Join a gearbox shaft to the wheel shaft of a small tracked robot, in line and in both directions of turning.

1. Datum is the gearbox's face. Its boss stands out 3 mm and its 12 mm shaft reaches 26 mm.
2. The wheel shaft's 12 mm stub begins at 27 mm; its collar begins at 47 mm.
3. Both shafts have 4 × 4 × 16 mm parallel keys with round ends, centred at 15 and 37 mm. The keys stand 1.5 mm proud.
4. Peak torque is 15 N m.
5. A mounting plate lies on the gearbox's face and reaches out to 6 mm. Its hole round the gearbox shaft is 32 mm across, and the screw heads on it leave a space 35 mm across.
6. The joint must not creep along the shafts, and it must come apart for service.
7. It runs dry inside a closed housing.
8. 20 a year.

The two shafts are already held in line, so a rigid sleeve is enough, and it fits where a flexible coupling would be long and wide. I turn it from steel C45, ream the bore to 12 mm, broach one keyway right through and blacken it.

At 15 N m each key pushes with 15/0.006 = 2,500 N. Its straight flank is 12 mm long and 1.5 mm high, so the pressure is 2,500/18 = 139 MPa. That suits C45 and would be high for a soft aluminium sleeve.

The sleeve is 42 mm long. It covers both keys fully and leaves 1 mm to the boss and 1 mm to the collar. The outside is 26 mm, which clears the plate's hole by 3 mm all round, clears the screw heads and leaves 5.2 mm of steel over the keyway.

An M5 set screw, a quarter turn from the keyway and 12 mm from the gearbox end, bears on the gearbox shaft and stops creep. The wheel shaft slides out freely.

The model, in CadQuery:

```python
"""Coupling. z = 0 is its gearbox end, 4 mm out from the gearbox's face; z points to the wheel shaft."""

import cadquery as cq

LEAD = 0.5  # lead-in chamfer
STUB_D = 12
KEYS = {4: (2.5, 1.8), 5: (3, 2.3)}  # DIN 6885 A: width, depth in the shaft and in the hub
COUPLING_D = 26
COUPLING_L = 42
COUPLING_SCREW_AT = 12

sleeve = (
    cq.Workplane("XY")
    .circle(COUPLING_D / 2)
    .circle(STUB_D / 2)
    .extrude(COUPLING_L)
    .faces("|Z")
    .edges()
    .chamfer(LEAD)
)
keyway = cq.Workplane("XY").box(STUB_D / 2 + KEYS[4][1], 4, COUPLING_L, centered=(False, True, False))
screw_hole = (
    cq.Workplane("XZ", origin=(0, 0, COUPLING_SCREW_AT))
    .circle(5 / 2)
    .extrude(-COUPLING_D)  # M5 set screw
)
coupling = sleeve.cut(keyway).cut(screw_hole)

result = coupling
```
